- Closes the service port in the side of a robot's cast-iron upper arm, behind which a cable clamp sits.
- The port is a bore of 85 mm, 16 mm deep from the arm's face, ending on a ledge with a 69 mm opening.
- The ledge has four M3 threads on a 77 mm circle, 5 mm deep.
- It is in plain view and should be black. Nothing may stand out of the port.
- It carries no load beyond a knock from a hand or tool, and comes off when the harness is changed.
- Oil mist, 5 to 45 °C.
- 300 a year; no money for tooling.

A black part that gets knocked is best coloured right through, so I turn it from black acetal rod. Oil doesn't harm it, and it needs no paint. A moulding tool wouldn't pay at 300 a year.

The disc is 5 mm thick and 84.4 mm across. That leaves 0.3 mm all round in the 85 mm bore. Over a 40 K rise acetal grows by 0.00011 × 84.4 × 40 = 0.37 mm on the diameter, so it never jams in the iron.

On the ledge its face lies 11 mm below the arm's, and the button heads stay well inside the port. The edge that goes in first is chamfered. Four 3.4 mm holes take M3 × 10 screws, which use the full 5 mm of thread. The disc is parted off, and its visible side is faced afterwards.

With four plain holes the disc would have nothing to pull it out by: with its screws out it still lies 11 mm down in the bore, with only 0.3 mm round it. So two opposite holes are tapped M4 right through. Their 3.4 mm suits that thread and still lets the M3 screws pass, whose 5.7 mm heads bear round it. Two M4 × 20 screws turned in by 4 mm stand 5 mm and their heads out of the port, and draw the disc out straight. They mustn't go in deeper than the disc's 5 mm, or they bruise the ledge's M3 threads behind it.

CAD program (build123d, mm):

```python
"""Round cover. The origin lies on the port's axis, in the robot's middle plane.
z runs into the port: the arm's face is at z = 114 and the ledge at z = 130."""

from math import cos, radians, sin
from typing import NamedTuple
from build123d import *

class Bore(NamedTuple):
    """A stepped seat on the z axis of `at`: (diameter, z of its floor) from the mouth inward, with a lead-in."""
    at: Location
    mouth: float
    steps: list


class Holes(NamedTuple):
    """Holes along the z axis of `at`, from `mouth` to `end`.
    kind: clear, blind (with the drill's point), countersunk, reamed (over a deeper drilling), dowel (reamed to its end), tapped (blind) or threaded (through)."""
    at: Location
    points: list
    d: float
    mouth: float
    end: float
    kind: str = "clear"
    head: tuple = None  # counterbore or spot face: diameter, z of its floor


def polar(radius, angle):
    return radius * cos(radians(angle)), radius * sin(radians(angle))


def circle_of(diameter, count, start=0.0):
    return [polar(diameter / 2, start + 360 * k / count) for k in range(count)]


PITCH = {3: 0.5, 4: 0.7, 5: 0.8, 6: 1.0, 8: 1.25, 10: 1.5, 12: 1.75, 16: 2.0}
TAP_DRILL = {3: 2.5, 4: 3.3, 5: 4.2, 6: 5.0, 8: 6.8, 10: 8.5, 12: 10.2, 16: 14.0}
CLEAR = {3: 3.4, 4: 4.5, 5: 5.5, 6: 6.6, 8: 9.0, 10: 11.0, 12: 13.5, 16: 17.5}
lead_in = 0.5
drill_point = 0.3
stock = 3
HERE = Location()
port_d, port_core, port_ledge, port_cover_thick = 85, 69, 130, 5
PORT = Pos(-4, 302)
PORT_THREADS = Holes(PORT, circle_of((port_d + port_core) / 2, 4, 45), 3, port_ledge, port_ledge + 5, "threaded")


def plane_of(at, z=0.0):
    return Plane(at * Pos(0, 0, z))


def outline(points, plane=Plane.XY):
    """A polygon; a third number rounds that corner."""
    with BuildSketch(plane) as sketch:
        Polygon(*[p[:2] for p in points], align=None)
        for x, y, *radius in points:
            if radius:
                fillet(sketch.vertices().sort_by_distance((x, y, 0))[0], radius[0])
    return sketch.sketch


def turn(profile, at=HERE, mode=Mode.ADD):
    """Revolves (radius, z) points about the z axis of `at`."""
    frame = Plane(at)
    section = outline(profile, Plane(frame.origin, x_dir=frame.x_dir, z_dir=-frame.y_dir))
    revolve(section, Axis(frame.origin, frame.z_dir), mode=mode)


def rods(points, d, start, end, at=HERE, mode=Mode.ADD):
    with Locations(plane_of(at, (start + end) / 2)):
        with Locations(*points):
            Cylinder(d / 2, abs(end - start), mode=mode)


def inward(feature):
    end = feature.steps[0][1] if isinstance(feature, Bore) else feature.end
    return 1 if end > feature.mouth else -1


def drill_end(holes):
    """Where the drill's full diameter ends: past a blind thread or a reamed length."""
    extra = 3 * PITCH[holes.d] if holes.kind == "tapped" else 1 if holes.kind == "reamed" else 0
    return holes.end + inward(holes) * extra


def drill(*patterns):
    for holes in patterns:
        rods(holes.points, holes.d, holes.mouth, holes.end, holes.at, Mode.SUBTRACT)
        if holes.kind in ("tapped", "reamed"):
            pilot = TAP_DRILL[holes.d] if holes.kind == "tapped" else holes.d - 0.2
            rods(holes.points, pilot, holes.end, drill_end(holes), holes.at, Mode.SUBTRACT)
        if holes.head:
            rods(holes.points, holes.head[0], holes.mouth - inward(holes) * stock, holes.head[1], holes.at, Mode.SUBTRACT)
        if holes.kind == "blind":
            for point in holes.points:
                turn([(0, holes.end), (holes.d / 2, holes.end), (0, holes.end + inward(holes) * drill_point * holes.d)], holes.at * Pos(*point), Mode.SUBTRACT)
        if holes.kind == "countersunk":
            wide, seat = holes.head
            for point in holes.points:
                turn([(0, seat), (wide / 2, seat), (0, seat + inward(holes) * wide / 2)], holes.at * Pos(*point), Mode.SUBTRACT)


port_cover_face, port_cover_radius = port_ledge - port_cover_thick, port_d / 2 - 0.3
port_cover_rim = [(port_cover_radius - lead_in, port_ledge), (port_cover_radius, port_ledge - 1), (port_cover_radius, port_cover_face)]
PORT_COVER_HOLES = Holes(HERE, PORT_THREADS.points, CLEAR[3], port_cover_face, port_ledge)
# Two opposite holes are tapped for the screws that pull the cover out; they are drilled 3.4 like the others, so that the M3 screws still pass
PORT_COVER_PULL_THREADS = Holes(HERE, PORT_COVER_HOLES.points[::2], 4, port_cover_face, port_ledge, "threaded")

with BuildPart() as part:
    turn([(0, port_ledge), *port_cover_rim, (0, port_cover_face)])
    drill(PORT_COVER_HOLES, PORT_COVER_PULL_THREADS)

result = part.part
```
